This is the left lower leg of an 80 kg walking robot. Knee and ankle axes are parallel and 330 mm apart. Sideways sizes count from the leg's middle.

At the knee, trunnions with 26 mm pilots bolt on at 30 mm either side, and the thigh's barrels, 51 mm in radius, turn beside them. At the ankle a cross 84 mm wide hangs in the shank. Inboard it has a 65 × 7 mm ball bearing; outboard a 66 × 8 mm crossed roller bearing and an 85 mm gear ring.

The ankle motor is 50 mm across and 134 long, with a 58 mm square flange. It drives a belt of 226 mm centres, and its flange seats 95 mm outboard.

The knee bends 100 degrees from straight, and the ankle moves 45 up and 20 down. Straight knee and toe-up need hard stops. Peaks are 133 N m at the knee, 132 at the ankle and 940 N along the leg. Two a year.

Two a year rule out a casting pattern, so I mill the shank from 7075 billet and bore the seats in the same metal.

From the top it is a lug 60 mm wide, a box for the motor, an I-beam and a fork. The box's shoulder lies 58 mm below the knee, 7 mm clear of the thigh's barrels. The box is open behind so that the motor can be reached. Its front skin is 3 mm, and a 7 mm outer wall takes the motor's flange.

Below it a 3 mm web joins flanges of about 3 mm, roughly 60 mm apart. The ankle's 132 N m puts some 2.2 kN into each flange, only about 15 MPa, so I can cut a window through them.

The fork opens to 86 mm, 1 mm clear of the cross on each side. A step in the lug's front backs a bolted knee stop and takes its blow. A hole in the inner arm holds an 8 mm pin that stops the ankle toe-up.

The model, in CadQuery:

```python
"""Left shank."""

from math import cos, pi, radians, sin, sqrt
import cadquery as cq

SHANK_L = 330
RANGES = {"ankle pitch": (-20, 45)}  # from the straight leg; toe up is positive
OVERRUN = 2
LEAD_IN = 0.5
NIP = 0.02  # on keys and pins
END_FLOAT = 0.3  # behind the second bearing of a shaft or fork
GAP = 1  # between pieces that pass each other
DEEP_R = 10.5
POCKET_R = 6.5
PITCH = {3: 0.5, 4: 0.7, 5: 0.8}
DOWEL_D = 4
DOWEL_SUNK = 6

ROLLER_D, ROLLER_W = 66, 8  # crossed roller bearing CRBS 508, 50 x 66 x 8, sealed
IDLER_D = 65  # ball bearing 6810-2Z C3, 50 x 65 x 7
LIP = 5
BEARING_Z = 4
FLOOR_Z = 17
BARREL_Z = 47
SHOULDER_Z = BEARING_Z + ROLLER_W
RETAINER_PCD = 73
RETAINER_ROOM = 81
RETAINER_NIP = 0.15
RETAINER_THREAD = 5
PILOT_D = 26
TRUNNION_PCD = 38
TRUNNION_THREAD = 9
IDLE_Z = 14

GEAR_D, COVER_PCD, BARREL_R = 85, 94, 51
BELT_PITCH = 5
BELTS = {"Ankle belt": (550, 13, 26)}  # length, teeth at the motor and at the gear
MOTOR_D, MOTOR_HOLES, MOTOR_SCREW = 54, 46, 4
MOTOR_SEAT_Z = 53
MOTOR_ROOM = 3.5


def centres(belt):
    """The distance at which a belt of stock length runs tight on its two pulleys."""
    length, small, large = BELTS[belt]
    free = length - BELT_PITCH * (large + small) / 2
    return (free + sqrt(free**2 - 2 * (BELT_PITCH * (large - small) / pi) ** 2)) / 4


KNEE_X = 30
WEB_T = 3
BAY_R = 20
ANKLE_X, LUG_R, SHANK_FRONT, SHANK_BACK, SHANK_SHOULDER, SHANK_IN = 42, 33, -48, 26, -58, -36
SHANK_OUT = ANKLE_X + MOTOR_SEAT_Z
SHANK_CALF, SHANK_WAIST, SHANK_FORK, SHANK_STRUT, SHANK_SHIN = -152, (-27, -238), -288, (70, -255), (-34, -270)
SHANK_ARCH, SHANK_ARCH_R, NECK_HOLE = 69, 34, (-42, 20, -56, -32)
LUG_POCKET, LUG_POCKET_Y = (-15.5, 15.5, -28, 16), -25
ANKLE_MOTOR_Y, SHANK_POCKET, SHANK_SKIN = -11, (-27, 88, -141, -62), 3
ANKLE_MOTOR_Z = -SHANK_L + sqrt(centres("Ankle belt") ** 2 - ANKLE_MOTOR_Y**2)
SHANK_BAY = [(-45.5, -145), (-32.5, -256), (23, -256), (23, -145)]
SHANK_WINDOW = [(27, -150), (27, -232), (46, -252), (66, -252), (86, -150)]
STOP_T = 8
STOP_Z = (-10, 33)
STOP_SCREWS = (-17, 0, 17)
ANKLE_FLAT = 27
STOP_PIN_D = 8
STOP_PIN_LEAN = 38
TIE_THREAD = 6
SHANK_TIES = [(-15, -66), (-36, -139)]
CALF_TIE = (16, -257)


def side_plane(x):
    """Sketch in (y, z); it faces +x."""
    return cq.Workplane("YZ", origin=(x, 0, 0))


def front_plane(y):
    """Sketch in (x, z); it faces -y."""
    return cq.Workplane("XZ", origin=(0, y, 0))


def facing(origin, way):
    return cq.Workplane(cq.Plane(origin, (0, 0, 1), way))


def polar(r, angle):
    return r * cos(radians(angle)), r * sin(radians(angle))


def bolt_circle(d, count, first=0):
    return [polar(d / 2, first + 360 * k / count) for k in range(count)]


def four(x, y):
    return [(x, y), (-x, y), (-x, -y), (x, -y)]


def outline(plane, corners):
    """A polygon of (u, v) or (u, v, radius)."""
    sketch = cq.Sketch().polygon([c[:2] for c in corners + corners[:1]])
    for u, v, *radius in corners:
        if radius:
            sketch = sketch.vertices(cq.selectors.NearestToPointSelector((u, v, 0))).fillet(radius[0]).reset()
    return plane.placeSketch(sketch)


def patch(plane, u0, u1, v0, v1, radius=0):
    """A rectangle between its limits."""
    return outline(plane, [(u, v, radius) if radius else (u, v) for u, v in ((u0, v0), (u1, v0), (u1, v1), (u0, v1))])


CENTRE = [(0, 0)]


def drill(face, spots, d, depth):
    return face.pushPoints(spots).circle(d / 2).extrude(-depth)


def tap(face, spots, size, engaged):
    """Blind threads that run three pitches past the screw's tip."""
    return drill(face, spots, size, engaged + 3 * PITCH[size])


def bore(face, d, depth):
    """A seat with its lead-in."""
    lead_in = cq.Solid.makeCone(d / 2 + LEAD_IN, d / 2, LEAD_IN, face.plane.origin, face.plane.zDir * -1)
    return drill(face, CENTRE, d, depth).union(cq.Workplane(obj=lead_in))


RETAINER_HOLES = bolt_circle(RETAINER_PCD, 6)
COVER_HOLES = bolt_circle(COVER_PCD, 6, 30)
DRIVE_HOLES = bolt_circle(TRUNNION_PCD, 6, 30)  # at 10 kN a screw, friction carries 170 N m
IDLE_HOLES = four(*DRIVE_HOLES[0])
STOP_PIN_AT = polar((ANKLE_FLAT + STOP_PIN_D / 2) / cos(radians(STOP_PIN_LEAN)), STOP_PIN_LEAN - RANGES["ankle pitch"][1] - OVERRUN)


def gear_barrel(body, stage):
    """A link's room for a gear: ring seat, bearing seat with its shoulder, and the threads of retainer and cover."""
    floor = SHOULDER_Z - RETAINER_NIP
    mouth, seat = stage.workplane(offset=BARREL_Z), stage.workplane(offset=floor)
    return (
        body.cut(bore(mouth, GEAR_D, BARREL_Z - FLOOR_Z))
        .cut(drill(mouth, CENTRE, RETAINER_ROOM, BARREL_Z - floor))
        .cut(bore(seat, ROLLER_D, floor - BEARING_Z))
        .cut(drill(stage.workplane(offset=BEARING_Z), CENTRE, ROLLER_D - LIP, BEARING_Z))
        .cut(tap(seat, RETAINER_HOLES, 3, RETAINER_THREAD))
        .cut(tap(mouth, COVER_HOLES, 4, 8))
    )


def idler_seat(body, stage, face_z):
    return (
        body.cut(bore(stage.workplane(offset=face_z), IDLER_D, face_z - BEARING_Z + END_FLOAT))
        .cut(drill(stage.workplane(offset=BEARING_Z), CENTRE, IDLER_D - LIP, BEARING_Z))
    )


def make_left_shank():
    """Knee lug, a box for the ankle motor that is open behind, a windowed I-beam and the ankle fork."""
    ankle_out = facing((ANKLE_X, 0, -SHANK_L), (1, 0, 0))
    ankle_in = facing((-ANKLE_X, 0, -SHANK_L), (-1, 0, 0))
    top, low, arm = 2 * BARREL_R, -SHANK_L - 2 * BARREL_R, -ANKLE_X - IDLE_Z
    fork, seat = ANKLE_X + GAP, SHANK_FRONT + STOP_T
    width = SHANK_OUT - arm

    side_view = [
        (0, LUG_R - LIP), (SHANK_FRONT, -STOP_Z[0]), (SHANK_FRONT, SHANK_CALF, 4 * BAY_R), (*SHANK_SHIN, 2 * BAY_R),
        (SHANK_SHIN[0], -SHANK_L), (SHANK_BACK, -SHANK_L), (SHANK_BACK, 0)]
    shank = (
        outline(side_plane(arm), side_view).extrude(width)
        .union(side_plane(arm).circle(LUG_R).extrude(width))
        .union(side_plane(arm).pushPoints([(0, -SHANK_L)]).circle(BARREL_R).extrude(width))
    )
    # The hollow corners where the discs of knee and ankle meet the beam.
    hollow = [
        shank.edges("|X").edges(cq.selectors.NearestToPointSelector((arm + width / 2, y, z))).val()
        for y, z in ((-28, 17.5), (SHANK_BACK, -20.3), (SHANK_BACK, -286.1), (SHANK_SHIN[0], -292))
    ]
    shank = shank.newObject(hollow).fillet(BAY_R)

    front_view = [
        (-KNEE_X, top), (-KNEE_X, SHANK_SHOULDER), (SHANK_IN, SHANK_SHOULDER), (SHANK_IN, SHANK_CALF), (*SHANK_WAIST, 2 * BAY_R),
        (arm, SHANK_FORK, BAY_R), (arm, low), (SHANK_STRUT[0], low), (*SHANK_STRUT, BAY_R), (SHANK_OUT, SHANK_POCKET[2]),
        (SHANK_OUT, SHANK_SHOULDER, LIP), (KNEE_X, SHANK_SHOULDER), (KNEE_X, top)]
    shank = (
        shank.intersect(outline(front_plane(0), front_view).extrude(1000, both=True))
        .union(ankle_out.circle(BARREL_R).extrude(BARREL_Z))
        .cut(patch(front_plane(0), -fork, fork, low, SHANK_ARCH - SHANK_L, SHANK_ARCH_R).extrude(top, both=True))
        .cut(patch(front_plane(SHANK_FRONT + SHANK_SKIN), *SHANK_POCKET, DEEP_R).extrude(-top))
    )

    motor_face = facing((SHANK_OUT, ANKLE_MOTOR_Y, ANKLE_MOTOR_Z), (1, 0, 0))
    shank = (
        shank.cut(drill(motor_face, CENTRE, MOTOR_D + MOTOR_ROOM, SHANK_OUT - SHANK_IN))
        .cut(tap(motor_face, four(MOTOR_HOLES / 2, MOTOR_HOLES / 2), MOTOR_SCREW, 11))
    )

    for way in (1, -1):
        bay = outline(side_plane(way * WEB_T / 2), [(*corner, DEEP_R) for corner in SHANK_BAY])
        shank = shank.cut(bay.extrude(way * SHANK_OUT))
    shank = (
        shank.cut(outline(front_plane(0), [(*corner, POCKET_R) for corner in SHANK_WINDOW]).extrude(top, both=True))
        .cut(patch(side_plane(0), *NECK_HOLE, DEEP_R).extrude(KNEE_X, both=True))
        .cut(patch(front_plane(LUG_POCKET_Y), *LUG_POCKET, DEEP_R).extrude(-top))
    )

    # The knee stop lies in a step that takes its blow.
    shank = (
        shank.cut(patch(front_plane(seat), -top, top, STOP_Z[0], top).extrude(top))
        .cut(tap(front_plane(seat), [(x, 0) for x in STOP_SCREWS], 5, 9))
    )

    for way, holes in ((1, DRIVE_HOLES), (-1, IDLE_HOLES)):
        trunnion = facing((way * KNEE_X, 0, 0), (way, 0, 0))
        shank = shank.cut(bore(trunnion, PILOT_D, KNEE_X)).cut(tap(trunnion, holes, 5, TRUNNION_THREAD))
    dowels = bolt_circle(TRUNNION_PCD, 1)
    shank = shank.cut(drill(facing((KNEE_X, 0, 0), (1, 0, 0)), dowels, DOWEL_D - 0.01, DOWEL_SUNK + GAP))

    shank = gear_barrel(shank, ankle_out)
    shank = idler_seat(shank, ankle_in, IDLE_Z)
    shank = shank.cut(drill(side_plane(-fork), [(STOP_PIN_AT[0], STOP_PIN_AT[1] - SHANK_L)], STOP_PIN_D - NIP, IDLE_Z))

    shank = shank.cut(tap(facing((CALF_TIE[0], SHANK_BACK, CALF_TIE[1]), (0, 1, 0)), CENTRE, 3, TIE_THREAD))
    for spot in SHANK_TIES:
        shank = shank.cut(tap(facing((SHANK_IN, *spot), (-1, 0, 0)), CENTRE, 3, TIE_THREAD))
    return shank


result = make_left_shank()
```
